A bicycle's steering bearings are set by a screwed race. This nut goes on above it and jams it. Datum: the top of the washer between the two.
- Thread: 1 inch × 24, on a steerer that ends 8.5 mm above the washer.
- Washer: 34 mm across.
- A smooth stem, 22.15 mm across, rises out of the steerer through the nut. It must slide freely when the bar's height is changed.
- Water running down the stem should be kept out of the steerer.
- It is tightened with a 32 mm spanner while a second one holds the race below.
- Outdoors; visible, in bright metal.
- 20,000 a year.

The nut uses all the thread there is: 8.5 mm, or eight turns. Its own thread is 9 mm long, so the steerer's end can't bottom in it before the washer is tight.

Over the thread the nut closes in to a lip with a 22.5 mm bore, which leaves under 0.2 mm round the stem. That turns splashes away and still lets the stem slide, but the lip alone doesn't seal: water clinging to the stem runs in a film thinner than the gap, and follows it into the steerer. So a greased rubber O-ring, 22 mm inside and 2 mm thick, sits in a groove between lip and thread. The groove is 25.6 mm across, just wider than the thread, so the threading tool runs out in it and leaves its wall smooth. There is 1.725 mm between stem and wall, so the ring is squeezed by 0.275 mm, or 14%: enough to seal, and little enough for the stem to slide. The groove's height of 2.6 mm leaves it room to spread. The lip holds the ring when the stem is drawn up; the steerer's end, 3.1 mm below the lip, holds it when the stem is pushed down. The ring is pressed in from below before the nut goes on. The stem's designer is asked to round the edges of the stem's foot, and of the clamping wedge that goes in ahead of it, by 0.5 mm, so that they don't cut the ring on their way in.

Outside, the lower 8 mm is a 32 mm hexagon and the top is a plain round, 30 mm across with a soft edge. It is turned and threaded from 6061-T6 tube, the hexagon is milled, and the outside is polished.

The part in FreeCAD (millimetres):

```python
"""Head locknut."""

import math
import FreeCAD as App
import Part
from FreeCAD import Vector

STEERER_D = 25.4
HEAD_AF = 32
LOCKNUT_HEX, LOCKNUT_H, LOCKNUT_THREAD, LOCKNUT_LIP, LOCKNUT_LIP_D = 8, 13, 9, 11.6, 22.5  # the lip closes round the quill
SEAL_GROOVE = 25.6  # from thread to lip, for a 22 x 2 O-ring; the thread runs out in it
edge = 0.4

# Half the section, up the outside and down the inside; square outer edges are chamfered.
outside = Part.makePolygon([
    Vector(0, STEERER_D / 2 + edge, 0),
    Vector(0, 35 / 2 - edge, 0),
    Vector(0, 35 / 2, edge),
    Vector(0, 35 / 2, LOCKNUT_HEX - 1),
    Vector(0, 30 / 2, LOCKNUT_HEX),
    Vector(0, 30 / 2, LOCKNUT_H - 1.5),
])
rounding = Part.Arc(
    Vector(0, 30 / 2, LOCKNUT_H - 1.5),
    Vector(
        0,
        30 / 2 - 1.5 + 1.5 * math.cos(math.radians(45)),
        LOCKNUT_H - 1.5 + 1.5 * math.sin(math.radians(45)),
    ),
    Vector(0, 30 / 2 - 1.5, LOCKNUT_H),
).toShape()
inside = Part.makePolygon([
    Vector(0, 30 / 2 - 1.5, LOCKNUT_H),
    Vector(0, LOCKNUT_LIP_D / 2 + edge, LOCKNUT_H),
    Vector(0, LOCKNUT_LIP_D / 2, LOCKNUT_H - edge),
    Vector(0, LOCKNUT_LIP_D / 2, LOCKNUT_LIP),
    Vector(0, SEAL_GROOVE / 2, LOCKNUT_LIP),
    Vector(0, SEAL_GROOVE / 2, LOCKNUT_THREAD),
    Vector(0, STEERER_D / 2, LOCKNUT_THREAD),
    Vector(0, STEERER_D / 2, edge),
    Vector(0, STEERER_D / 2 + edge, 0),
])
profile = Part.Face(Part.Wire(outside.Edges + [rounding] + inside.Edges))

corner_r = HEAD_AF / 2 / math.cos(math.radians(30))
corners = [
    Vector(corner_r * math.cos(math.radians(60 * i)), corner_r * math.sin(math.radians(60 * i)), 0)
    for i in range(6)
]
hexagon = Part.Face(Part.makePolygon(corners + [corners[0]])).extrude(Vector(0, 0, LOCKNUT_H))

result = profile.revolve(Vector(0, 0, 0), Vector(0, 0, 1), 360).common(hexagon)
Part.show(result)
```
